- Job: closes the top of a small network plug's cast housing, holds its circuit card down and guides its release strap.
- Datum, mm: x forward from the cage stop, y from middle, z from body underside. Body top z 8.55, width 13.55.
- Housing: joint at z 4.3; inside 11.8 wide from x 6.3; nose hood starts at x 37.4, its underside z 7.55.
- Card top z 3.25.
- Two M1.6 × 5 screws, heads Ø2.4, at x -5, y ±4.15; 3 mm of thread needed below the joint.
- Two Ø2 springs at x -1.8, y ±4.25 push up at z 7.0, 6.3 N each. They stand on the latch rocker, which turns 8° about the yoke's axis.
- Strap 8 wide slides 1.5 on z 7.8; two keys 0.8 × 0.5 deep at y ±1.75.
- Release yoke: bridge front x -1.3, z 8 to 8.5; side rails from y 5.25 tilt back 9° about x -4.6, z -0.4. Its ears rise from the rails at x -6.8 to -3.8, inner faces at y ±4.2, and hold the crossbar that the strap's bead pulls.
- Grounding collar on z 8.35, slots 1.8 × 0.9 at x 7, y ±3.55.
- Cable Ø4.5, crimp ring Ø5 from x -6.2 to -3.7, axis z 4.3. Behind the ring the cable's boot: neck 8 × 5.7, flange 10 wide from x -8 to -6.9. In front of it a conductive gasket, cord 0.6, on the braid Ø4.2.
- Label 0.1 thick across the joint on the -y side, x 9.9 to 35.9.
- 600,000 yearly.

The screws sit in the head, so the front must hold itself. A toe 1 mm thick hooks 1 mm under the nose hood, and the two screws then close the rear. Their heads sit at z 6.3, below the strap.

The material is zinc, die cast and nickel plated for screening. Every hole and well runs in the direction of draw, so all are cored and nothing is drilled.

A lip 0.8 mm thick drops inside the housing. It laps the seam and ends 0.1 mm above the card, so the card cannot leave its ledges.

On the head, a rib 1.3 mm thick rises to z 9.2 and stops the yoke's bridge. Behind it the flat deck carries the strap, with two grooves for the keys. The deck's sides slope down 0.9 mm toward the rear, because the yoke's rails sink there as they tilt. Two pegs 0.2 mm high locate the collar.

The model, in FreeCAD:

```python
"""Cover. The upper casting, with the stop rib, the deck on which the tab slides and the pegs of the collar."""

import FreeCAD as App
import Part
from FreeCAD import Vector
from math import cos, degrees, radians, sin, sqrt, tan

WIDE = 13.55
HIGH = 8.55
NOSE = 47.5
OPEN_FROM = 37.1
SPLIT, SEAM, SEAM_GAP = 4.3, 37.4, 0.1
DRAFT, EDGE, WALL, HOOD, PLAY = 1, 0.45, 0.9, 1, 0.1
COLLAR_END, COLLAR_SINK = 8.8, 0.2
GROOVE_END, GROOVE_DEEP = 1.7, 0.5  # the tips of the collar's fingers sink freely into this groove
LABEL_FROM = 9.6
LABEL_T = 0.1
ROOM_FROM, ROOM_TO, ROOM_W, LIP_T = 6.3, OPEN_FROM - 1, 11.8, 0.8
DUCT_W, DUCT_H = 4, 1.4
TOE_FROM, TOE_END, TOE_W, TOE_Z = SEAM - 0.6, SEAM + 1, 9.8, HIGH - 2 * HOOD  # the cover's hook
HEAD_L, HEAD_W, FLANK_W, HEAD_DROP, DECK, STOP_T = 8.8, 13.9, 12.2, 1.8, 7.8, 0.6
HEAD_FRONT = (SPLIT + HEAD_DROP) * tan(radians(DRAFT))  # the stop face leans back, to x = 0 only at the foot of the lower casting
RIB_L, RIB_W, RIB_TOP = 1.3, 12, 9.2
SCREW_X = -5
SCREW_Y = 4.15
SCREW_SEAT = 6.3
SCREW_D = 1.6
SCREW_HEAD = 2.4
PIVOT_X = -4.6
PIVOT_Z = -0.4
WING_REAR = -2.8
WING_FRONT = -0.85
WING_TOP = 0.5
WING_X = (WING_REAR + WING_FRONT) / 2
SWING = 8
SPRING_Y = 4.25
SPRING_D = 2
SPRING_L = 6.5
WELL_X, WELL_D = WING_X - PLAY / 2, SPRING_D + 0.5  # the springs lean back as the rocker turns
YOKE_T = 0.5
BRIDGE_REAR = -2.9
FOOT_END, FOOT_GAP = -1.2, 0.05  # the yoke's toes stand just clear of the rocker's nibs
EAR_Y = 4.2
RAIL_IN = EAR_Y + 2 * YOKE_T + 0.05
SLOPE_L, SLOPE_DROP = HEAD_L + BRIDGE_REAR, 0.9  # the deck falls away under the yoke's rails and the roots of its ears
BAR_X = -5.3
BAR_Z = 9.75
BAR_D = 1.8
TAB_W = 8
BEAD_R = 0.7
BEAD_Z = 9.3
KEY_Y, KEY_W, KEY_H = 1.75, 0.8, 0.5  # two keys under the bead guide the tab in the deck and carry no pull
TILT = SWING + degrees(FOOT_GAP / (FOOT_END - YOKE_T / 2 - PIVOT_X))


def bead_x(tilt):
    """Where the tab's bead lies against the crossbar when the yoke is tilted back."""
    dx, dz, a = BAR_X - PIVOT_X, BAR_Z - PIVOT_Z, radians(tilt)
    x = PIVOT_X + dx * cos(a) - dz * sin(a)
    z = PIVOT_Z + dx * sin(a) + dz * cos(a)
    return x + sqrt((BAR_D / 2 + BEAD_R) ** 2 - (z - BEAD_Z) ** 2)


BEAD_X, STROKE = bead_x(0), bead_x(0) - bead_x(TILT)
COLLAR_R = 0.6
BAND_FROM = 5.8
PEG_X = 7
PEG_Y = 3.55
PEG_L = 1.6
PEG_W = 0.7
BAND_W = WIDE - 2 * COLLAR_SINK
CARD_TONGUE = 9.2
CARD_T = 1
CARD_Z = 2.25
CARD_TOP = CARD_Z + CARD_T
TRACK_GAP = 0.4
SQUEEZED_D = 4.2
FERRULE_L = 3.4
CRIMP_D = 5
CRIMP_FROM = -6.2
CRIMP_L = 2.5
FERRULE_END, SEAT_D = CRIMP_FROM + FERRULE_L, CRIMP_D + PLAY
NECK_W, NECK_H, NECK_R, FLANGE_FROM, FLANGE_TO, FLANGE_W = 8, 5.7, 2.4, -8, -6.9, 10


def block(x0, x1, wide, z0, z1, edge=0):
    """A drafted block that narrows from z0 to z1. edge rounds its long edges there."""
    high = abs(z1 - z0)
    lean = high * tan(radians(DRAFT))
    part = Part.makeWedge(
        x0, 0, -wide / 2, -wide / 2 + lean, x0 + lean,
        x1, high, wide / 2, wide / 2 - lean, x1 - lean,
    )
    part = part.rotated(Vector(0, 0, 0), Vector(1, 0, 0), 90 if z1 > z0 else -90)
    part = part.translated(Vector(0, 0, z0))
    if edge:
        long_edges = [
            e for e in part.Edges
            if all(abs(v.Z - z1) < 1e-6 for v in e.Vertexes)
            and abs(e.Vertexes[0].Y - e.Vertexes[1].Y) < 1e-6
        ]
        part = part.makeFillet(edge, long_edges)
    return part


def pins(x, y, d, z0, z1):
    """A pair of drafted round pins that narrow from z0 to z1."""
    high = abs(z1 - z0)
    tip = d / 2 - high * tan(radians(DRAFT))
    way = Vector(0, 0, 1 if z1 > z0 else -1)
    left = Part.makeCone(d / 2, tip, high, Vector(x, y, z0), way)
    right = Part.makeCone(d / 2, tip, high, Vector(x, -y, z0), way)
    return left.fuse(right)


def rod(x0, x1, d):
    """A cylinder on the cable's axis."""
    return Part.makeCylinder(d / 2, x1 - x0, Vector(x1, 0, SPLIT), Vector(-1, 0, 0))


def half_body(face, head_face, end):
    """The outside of one casting, from the split to its face: head, stop flange, groove, collar seat, land and the body, sunk on the label's side."""
    inward = 1 if face < SPLIT else -1
    return (
        block(-HEAD_L, 0, FLANK_W, SPLIT, head_face, edge=YOKE_T)
        .fuse(block(-STOP_T, HEAD_FRONT, HEAD_W, SPLIT, head_face, edge=YOKE_T))
        .fuse(block(-STOP_T / 2, BAND_FROM, BAND_W - 2 * GROOVE_DEEP, SPLIT, face + inward * (COLLAR_SINK + GROOVE_DEEP), edge=COLLAR_R))
        .fuse(block(GROOVE_END, LABEL_FROM - PLAY, BAND_W, SPLIT, face + inward * COLLAR_SINK, edge=COLLAR_R))
        .fuse(block(COLLAR_END, LABEL_FROM, WIDE, SPLIT, face, edge=EDGE))
        .fuse(block(COLLAR_END + 0.3, end, WIDE - LABEL_T, SPLIT, face, edge=EDGE).translated(Vector(0, LABEL_T / 2, 0)))
        .removeSplitter()
    )


def cable_seat(way):
    """The room in the head, up (1) or down (-1) from the split, for boot, jacket, crimp ring, gasket and pairs"""
    top = SPLIT + way * (NECK_H + PLAY) / 2
    return (
        block(-HEAD_L - 0.5, FLANGE_TO - 0.3, NECK_W + PLAY, SPLIT, top, edge=NECK_R)
        .fuse(block(FLANGE_FROM - PLAY / 2, FLANGE_TO + PLAY / 2, FLANGE_W + PLAY, SPLIT, top, edge=NECK_R))
        .fuse(rod(FLANGE_FROM, CRIMP_FROM, SQUEEZED_D))  # a pull on the cable draws the ring against this wall
        .fuse(rod(CRIMP_FROM, FERRULE_END + PLAY, SEAT_D))
        .fuse(block(CRIMP_FROM + CRIMP_L, ROOM_FROM + 1, DUCT_W, SPLIT, SPLIT + way * DUCT_H / 2, edge=EDGE))
    )


def cover_room():
    """The inside of the cover"""
    return (
        block(ROOM_FROM, ROOM_TO, ROOM_W - 2 * (PLAY + LIP_T), CARD_TOP, HIGH - WALL, edge=EDGE)
        .fuse(cable_seat(1))
        .fuse(pins(WELL_X, SPRING_Y, WELL_D, SPLIT, WING_TOP + SPRING_L))
        .fuse(pins(SCREW_X, SCREW_Y, SCREW_D + 0.25, SPLIT, SCREW_SEAT))
    )


def peg(x, y, z):
    """A peg of the collar, a slot in plan."""
    r, run = PEG_W / 2, (PEG_L - PEG_W) / 2
    a, b = Vector(x + run, y - r, z), Vector(x + run, y + r, z)
    c, d = Vector(x - run, y + r, z), Vector(x - run, y - r, z)
    wire = Part.Wire([
        Part.Arc(a, Vector(x + PEG_L / 2, y, z), b).toShape(),
        Part.LineSegment(b, c).toShape(),
        Part.Arc(c, Vector(x - PEG_L / 2, y, z), d).toShape(),
        Part.LineSegment(d, a).toShape(),
    ])
    return Part.Face(wire).extrude(Vector(0, 0, COLLAR_SINK))


end = SEAM - SEAM_GAP
part = half_body(HIGH, DECK, end)
# a lip laps the seam and keeps the card on its ledges, clear of its tracks
part = part.fuse(block(ROOM_FROM + PLAY, end, ROOM_W - 2 * PLAY, SPLIT, CARD_TOP + PLAY))
part = part.cut(block(ROOM_TO - 1, NOSE, CARD_TONGUE, CARD_TOP, CARD_TOP + TRACK_GAP))
part = part.cut(cover_room())
part = part.fuse(block(-RIB_L, 0, RIB_W, DECK - 0.5, RIB_TOP, edge=0.3))
for y in (PEG_Y, -PEG_Y):
    part = part.fuse(peg(PEG_X, y, HIGH - COLLAR_SINK))
# toe, snug under the hood; ways of the tab's keys; seats of the screws; slopes for the yoke's rails as it tilts
part = part.fuse(block(TOE_FROM, TOE_END, TOE_W, TOE_Z, HIGH - HOOD))
key_way = block(BEAD_X - BEAD_R - STROKE - 3 * PLAY, BRIDGE_REAR + PLAY, KEY_W + 3 * PLAY, DECK, DECK - KEY_H - PLAY)
for y in (KEY_Y, -KEY_Y):
    part = part.cut(key_way.translated(Vector(0, y, 0)))
part = part.cut(pins(SCREW_X, SCREW_Y, SCREW_HEAD + 0.25, DECK, SCREW_SEAT))
slope_wire = Part.makePolygon([
    Vector(-HEAD_L, TAB_W / 2, DECK),
    Vector(-HEAD_L, RAIL_IN - 0.3, DECK - SLOPE_DROP),
    Vector(-HEAD_L, HEAD_W / 2, DECK - SLOPE_DROP),
    Vector(-HEAD_L, HEAD_W / 2, DECK),
    Vector(-HEAD_L, TAB_W / 2, DECK),
])
slope = Part.Face(slope_wire).extrude(Vector(SLOPE_L, 0, SLOPE_DROP).normalize() * SLOPE_L)
part = part.cut(slope)
part = part.cut(slope.mirror(Vector(0, 0, 0), Vector(0, 1, 0)))

result = part.removeSplitter()
Part.show(result)
```
